The scrubber's hood has an opening high on its front. Close it with a cover that also holds two cameras and guides the dock's water lance.

Datum: floor and centreline. The hood's skin curves and leans back, by 24° at 921 mm. The opening runs from 791 to 1,018 mm and is up to 164 mm wide. Three M4 screws hold the cover: at 771 mm on the centreline, and at 845 mm, 98 to each side.

The upper camera, 60 × 24 × 20 mm, sits at 996 mm and looks square out of the skin. The lower one, 60 × 20 × 12, sits near 921 mm and must look 25° below level through a flat window 60 × 24. Both have M3 threads 50 mm apart. The lance arrives at 825 mm, up to 40 mm off to either side. It pushes through a slit rubber flap, 111 × 43 × 2 mm, and must seal on a hose tail of 14 mm, as the hose climbs from there to the roof. Splashed and knocked. 300 a year.

A pocket, a funnel and a tilted seat in one skin are too deep and too sharp for a formed sheet, which would thin out in the corners. So this is moulded in ABS with an even 3 mm wall. It's small enough for an affordable mould.

The plate is a teardrop that follows the hood's curve and overlaps the opening all round, where its three screws sit.

The upper camera lies in a pocket 22 mm deep, with 0.3 mm of play on each side. For the lower one a rounded bulge stands 21 mm out from the hood's skin. A notch in it carries the window's seat, tilted 49° from the plate, so that the camera looks 25° down. The notch's other face stays out of its view.

The funnel's mouth is a step of 111 × 43 mm, 3 mm deep, in which the flap is glued. Below it the funnel is 105 × 37 mm, and all four walls run down to the hose tail, where it's 15 × 15 mm. Its long side lies across, where the lance strays most. The pocket's walls lean 11° and the funnel's at least 10°, so they leave the mould freely. A 14 mm hole takes the hose tail, and a 9 mm one the camera's lead.

On a flat floor, a lance that arrives 40 mm off would stop about 40 mm beside the hole, and the water would spill. So the two end walls lean 45°. From 52.5 mm off the middle to 7.5 mm they need 45 mm, and with the step the hole lies 48 mm deep.

The funnel slopes down inward by 16°, square to the skin there. Its hole sits 3 mm above the middle, and so 817 mm above the floor. At 5 mm below the middle it would lie at 809 mm, and a level lance would catch on the mouth's lower edge, at 808 mm. Much higher, and the upper wall wouldn't leave the mould.

This is asked of the dock's designer: a lance that comes in level at 825 mm must be free to give 40 mm sideways and 8 mm down. It may be at most 12 mm thick, to clear that edge with the 2 mm flap folded under it. Its nose must be round, as the hose tail leans 24° to it.

The model, in build123d:

```python
"""Front hatch. The origin lies on the hood's skin, on the centreline and 921 above the floor: x to the machine's left, y up along the skin there, z square out of it."""

import math
from bisect import bisect
from build123d import *

PLAN = [(0, 1050), (125, 1050), (338, 998), (431, 936), (468, 798), (479, 600), (482, 300), (481, 60), (462, -120), (446, -232), (338, -328), (256, -380), (100, -380), (0, -380)]
NOSE_Y, TAIL_Y, CROWN_Y = 1050, -380, 300
KNEE_Z = 300
ROOF_Z = 1185
SIDE_CURVE, NOSE_CURVE, TAIL_CURVE = (0.03, 3.7, 5.1), (0.007, 2.65, 4.2), (0.015, 3.7, 5.2)
ROTO_WALL = 6
TRIM_WALL = 3
PANEL_LIFT = 0.6
PROUD = PANEL_LIFT + TRIM_WALL
Z = Vector(0, 0, 1)
SIDES, DOWN = (1, -1), Rot(180, 0, 0)
CAMERA = (60, 24, 20)
LENS_PITCH = 14
CAMERA_SCREW_X = 25
CAMERA_HOLE = 3.4
HATCH_OUTLINE, HATCH_DRAFT, HATCH_REACH = [(0, 738, 100), (138, 830, 100), (55, 1024, 22)], 11, 34
BULGE_Z, BULGE_R, BULGE_HEIGHT = 921, 100, 22
FLOOR_EYE, FLOOR_EYE_TILT, FLOOR_EYE_RAMP = (0, -0.5, 6.3), 49, 12  # the camera in the bulge looks 25 below the level
FUNNEL = [(1, (111, 43, 21)), (46, (15, 15))]  # depth and size of the flap's seat, and of the funnel's foot at the hose tail
FUNNEL_MOUTH, FUNNEL_RISE = (107, 37.5), 3  # the funnel's size at no depth, and how far its foot lies above the mouth's middle
POLES = PLAN + [(-x, y) for x, y in PLAN[-2:0:-1]]


def plan(u):
    """The plan at u: 0 is the nose, and it runs clockwise."""
    i, t = math.floor(u), u % 1
    shares = ((1 - t) ** 3, 3 * t**3 - 6 * t * t + 4, 3 * (t + t * t - t**3) + 1, t**3)
    return tuple(sum(s * POLES[(i + k - 1) % len(POLES)][n] for k, s in enumerate(shares)) / 6 for n in (0, 1))


def section(z):
    """Width as a share of the plan's, tail and nose of the hull at the height z."""
    s = min(max((z - KNEE_Z) / (ROOF_Z - KNEE_Z), 0), 1 - 1e-9)
    side, nose, tail = ((1 - lean * s * s) * (1 - s**p) ** (1 / q) for lean, p, q in (SIDE_CURVE, NOSE_CURVE, TAIL_CURVE))
    return side, CROWN_Y + (TAIL_Y - CROWN_Y) * tail, CROWN_Y + (NOSE_Y - CROWN_Y) * nose


def sunk(surface, u, v, depth, du=1e-3, dv=1e-2):
    """The point that lies depth under a surface of the hull."""
    along, up = Vector(surface(u + du, v)) - Vector(surface(u - du, v)), Vector(surface(u, v + dv)) - Vector(surface(u, v - dv))
    point, normal = Vector(surface(u, v)), along.cross(up).normalized()
    return point - normal * depth * math.copysign(1, normal.dot(point - Vector(0, min(max(point.Y, 0), 600), min(point.Z, 850))))


POLAR = [(math.atan2(x, y - CROWN_Y), math.hypot(x, y - CROWN_Y)) for x, y in (plan(k / 200) for k in range(200 * len(POLES) // 2 + 1))]
BEARINGS = [abs(a) for a, _ in POLAR]


def inside(x, y, z):
    side, tail, nose = section(z)
    x, y = abs(x) / side, TAIL_Y + (y - tail) * (NOSE_Y - TAIL_Y) / (nose - tail) - CROWN_Y
    bearing = math.atan2(x, y)
    k = min(bisect(BEARINGS, bearing), len(POLAR) - 1)
    share = (bearing - BEARINGS[k - 1]) / (BEARINGS[k] - BEARINGS[k - 1])
    return z < ROOF_Z and math.hypot(x, y) < POLAR[k - 1][1] + (POLAR[k][1] - POLAR[k - 1][1]) * share


def pierce(start, way):
    """Where a ray from within leaves the hull."""
    low, high = 0.0, 1100.0
    for _ in range(28):
        mid = (low + high) / 2
        low, high = (mid, high) if inside(*(a + b * mid for a, b in zip(start, way))) else (low, mid)
    return tuple(a + b * low for a, b in zip(start, way))


def brow(x, z):
    return pierce((x, CROWN_Y, z), (0, 1, 0))


def seat(surface, a, b, lift=0.0, up=Z):
    """A place on a skin: its z points outward, its y as nearly as it can along up."""
    point = Vector(surface(a, b))
    normal = sunk(surface, a, b, -1, 1, 1) - point
    return Plane(point + normal * lift, x_dir=up.cross(normal), z_dir=normal).location


def lofted(rows):
    """A face through rows of points."""
    return Shell.make_loft([Wire([Edge.make_spline(row, parameters=list(range(len(row))))]) for row in rows]).face()


def patch(surface, us, vs, depth):
    """A stretch of skin, sunk by depth."""
    return lofted([[sunk(surface, u, v, depth, 0.5, 0.5) for u in us] for v in vs])


def steps(start, end, count):
    return [start + (end - start) * k / count for k in range(count + 1)]


def rounded(corners):
    """A face through corners (u, v) or (u, v, radius)."""
    face = Face(Wire.make_polygon([c[:2] for c in corners]))
    for u, v, radius in (c for c in corners if len(c) == 3):
        face = face.fillet_2d(radius, [face.vertices().sort_by_distance((u, v, 0))[0]])
    return face if face.normal_at().Z > 0 else -face


def prism(face, plane, start, end):
    """A flat outline, drawn on a plane, between two distances along that plane's normal."""
    return Solid.extrude(plane.offset(start) * face.face(), plane.z_dir * (end - start))


def seen(plane, points):
    """Points as seen square to a plane."""
    return [tuple(plane.to_local_coords(Vector(p)))[:2] for p in points]


def bores(holes):
    """Holes (place, diameter, depth) that go down each place's z."""
    return [place * Solid.make_cylinder(d / 2, depth + 2, Plane.XY.offset(-depth)) for place, d, depth in holes]


def both_sides(half):
    """An outline from its right half."""
    return half + [(-c[0], *c[1:]) for c in half[::-1] if c[0]]


def backward(surface):
    return lambda a, b: surface(-a, b)


HATCH_FRAME = Plane(seat(brow, 0, BULGE_Z))


def drafted(outline, height, degrees):
    """A boss on z = 0 that narrows as it rises."""
    return Solid.extrude_taper(outline.face(), Z * height, degrees)


def recess(place, floor, depth):
    """A pocket whose floor is centred on the place; its walls lean out far enough to leave the mould aslant."""
    width, height, radius = (size + 2 * k * (depth + HATCH_REACH * math.tan(math.radians(HATCH_DRAFT))) for size, k in zip(floor, (1, 1, 0.5)))
    return place * Pos(0, 0, HATCH_REACH) * DOWN * drafted(panel(-width / 2, width / 2, -height / 2, height / 2, radius), HATCH_REACH + depth, HATCH_DRAFT)


def floor_eye_notch(depth):
    """A notch in the bulge, with the camera's window on one face; the other stays out of its view."""
    tilt, slope, half = math.radians(FLOOR_EYE_TILT), math.radians(FLOOR_EYE_RAMP), CAMERA[0] / 2 + 1 + depth
    up_seat, up_ramp = Vector(math.cos(tilt), math.sin(tilt)), Vector(-math.cos(slope), math.sin(slope))
    root = Vector(FLOOR_EYE[1:]) - up_seat * (CAMERA[1] / 2 + 0.3) - (up_seat + up_ramp) * depth / math.sin(tilt + slope)
    wedge = prism(rounded([tuple(p)[:2] for p in (root, root + up_seat * 60, root + up_ramp * 90)]), Plane.YZ, -50, 50)
    return wedge & prism(rounded(both_sides([(half - 0.2, -10), (half + 1.8, 50)])), Plane.XZ, -100, 100)


def funnel(depth):
    """Four walls that lead the lance from the flap down to the hose tail; those at the ends lean 45 degrees."""
    def outline(length, width, rise, sunken):
        u, v = length / 2 + 0.41 * depth, width / 2 + 0.8 * depth  # keeps the wall even, square to its slope
        return Pos(0, rise, -sunken - depth) * panel(-u, u, -v, v, min(u, v) - 0.5)

    foot, mouth = outline(*FUNNEL[1][1], FUNNEL_RISE, FUNNEL[1][0]), outline(*FUNNEL_MOUTH, 0, 0)
    return Solid.make_loft([foot.wire(), mouth.wire()], ruled=True)


def hatch_form(depth):
    skin = patch(backward(brow), steps(-170, 170, 14), steps(715, 1075, 18), depth - PROUD).transform_shape(HATCH_FRAME.forward_transform)
    local = HATCH_FRAME.location.inverse()
    with BuildPart() as form:
        add(Solid.extrude(skin, -Z * 90))
        add(Pos(0, 0, BULGE_HEIGHT - BULGE_R) * Rot(0, 90, 0) * Solid.make_sphere(BULGE_R - depth) & Solid.make_box(200, 200, 60, Plane((-100, -100, -25))))
        add([recess(local * CAMERA_SEAT, (CAMERA[0] + 0.6, CAMERA[1] + 0.6, 2), depth), floor_eye_notch(depth)], mode=Mode.SUBTRACT)
        add([recess(local * FILL_PORT * Pos(0, 0, -FUNNEL[0][0]), FUNNEL[0][1], depth), local * FILL_PORT * funnel(depth)], mode=Mode.SUBTRACT)
    return form.part


def hatch_moulding():
    """A teardrop plate with two cameras and the funnel that the dock's water lance enters."""
    local = HATCH_FRAME.location.inverse()
    corners = [(*seen(HATCH_FRAME, [brow(x, z)])[0], radius) for x, z, radius in both_sides(HATCH_OUTLINE)]
    leads = [(local * place).position for place in (CAMERA_SEAT, FUNNEL_OUTLET)]
    with BuildPart() as hatch:
        add(hatch_form(0))
        add(hatch_form(TRIM_WALL), mode=Mode.SUBTRACT)
        add(prism(rounded(corners), Plane.XY, -70, 40), mode=Mode.INTERSECT)
        add(bores([(Pos(lead), d, 6) for lead, d in zip(leads, (9, 14))]), mode=Mode.SUBTRACT)
        add(block(-LENS_PITCH - 6, LENS_PITCH + 6, FLOOR_EYE[1] - 4, FLOOR_EYE[1] + 6.2, -10, 20, 2), mode=Mode.SUBTRACT)
    return hatch.part


def panel(u0, u1, v0, v1, radius=3):
    return rounded([(u0, v0, radius), (u1, v0, radius), (u1, v1, radius), (u0, v1, radius)])


def block(x0, x1, y0, y1, z0, z1, radius=0):
    return prism(panel(x0, x1, y0, y1, radius) if radius else rounded([(x0, y0), (x1, y0), (x1, y1), (x0, y1)]), Plane.XY, z0, z1)


def drilled(places, d, depth=ROTO_WALL + 2):
    return [(place, d, depth) for place in places]


def camera_screws(place):
    return [place * Pos(s * CAMERA_SCREW_X, 0) for s in SIDES]


FILL_PORT = seat(brow, 0, 826, 1.5)
FUNNEL_OUTLET = FILL_PORT * Pos(0, FUNNEL_RISE, -FUNNEL[1][0])
FLOOR_WINDOW = HATCH_FRAME.location * Pos(FLOOR_EYE) * Rot(FLOOR_EYE_TILT, 0, 0)
HATCH_CAMERAS = [seat(brow, 0, 996, 1.5), FLOOR_WINDOW * Pos(0, 0, -TRIM_WALL)]
CAMERA_SEAT = HATCH_CAMERAS[0] * Pos(0, 0, -CAMERA[2])
HATCH_HOLES = drilled([HATCH_FRAME.location.inverse() * place for face in (CAMERA_SEAT, FLOOR_WINDOW) for place in camera_screws(face)], CAMERA_HOLE, TRIM_WALL + 0.5)
HATCH_SCREWS = [seat(brow, x, z, PROUD) for x, z in ((0, 771), (98, 845), (-98, 845))]
HATCH_HOLES += [(Pos(HATCH_FRAME.to_local_coords(place.position)), 5.5, 6) for place in HATCH_SCREWS]

with BuildPart() as hatch:
    add(hatch_moulding())
    add(bores(HATCH_HOLES), mode=Mode.SUBTRACT)

result = hatch.part
```
